- Sits between a fan and the air heater below it, carries the heater, and keeps its heat away from the fan.
- Fan above: plastic frame 110 mm square, 106 mm bore, hub 40 mm across. Four clearance holes for M4 on a 95 mm square; its screws reach 8.5 mm below the frame.
- Heater below: 110 mm square, with air channels over 77 x 80 mm in the middle and the same hole pattern. Its body runs at 110 °C; its screws reach 7.5 mm above it.
- Air has to reach the channels behind the fan's hub too.
- Hanging load: heater and guard, 0.37 kg, or 18 N in a 5 g knock.
- Solvent vapour in the air.
- Yearly need: 100.

Heat decides the material. The lower face touches a body at 110 °C, where acetal or polypropylene would creep under the screws. Phenolic laminate stands it and conducts little. At 100 a year it is milled from plate.

The piece is a duct 30 mm long with the fan's own 106 mm bore. The length gives the air room to close in behind the 40 mm hub before it meets the channels.

Long screws through everything would lead heat up to the fan. Instead each face has its own four M4 threads, 10 mm deep. With the tap drill's run-out, 5.8 mm of laminate is left between opposite holes, so no metal joins heater and fan.

Outside it measures 114 mm. At the fan's 110 mm the wall beside the bore would be 2 mm; this makes it 4 mm.

The part in CadQuery (millimetres):

```python
"""Heater spacer."""

import cadquery as cq

BOTH = (-1, 1)
PITCH = {3: 0.5, 4: 0.7, 5: 0.8, 6: 1, 8: 1.25}  # ISO metric coarse


def square(pitch):
    return [(a * pitch / 2, b * pitch / 2) for a in BOTH for b in BOTH]


FAN = 110
FAN_PITCH = 95
FAN_BORE, SPACER, SPACER_T, SPACER_THREAD = FAN - 4, 114, 30, 10


def drilled(body, diameter, depth, face, points):
    """Holes that open at the given face."""
    return (
        body.faces(face)
        .workplane(origin=(0, 0, 0))
        .pushPoints(points)
        .hole(diameter, depth)
    )


def tapped(body, size, depth, face, points):
    """Blind threads, with the tap drill three pitches deeper."""
    body = drilled(body, size, depth, face, points)
    return drilled(body, size - PITCH[size], depth + 3 * PITCH[size], face, points)


spacer = (
    cq.Workplane("XY")
    .rect(SPACER, SPACER)
    .extrude(-SPACER_T)
    .edges("|Z")
    .fillet(6)
    .faces(">Z")
    .workplane(origin=(0, 0, 0))
    .hole(FAN_BORE)
)
spacer = tapped(spacer, 4, SPACER_THREAD, ">Z", square(FAN_PITCH))
spacer = tapped(spacer, 4, SPACER_THREAD, "<Z", square(FAN_PITCH))

result = spacer
```
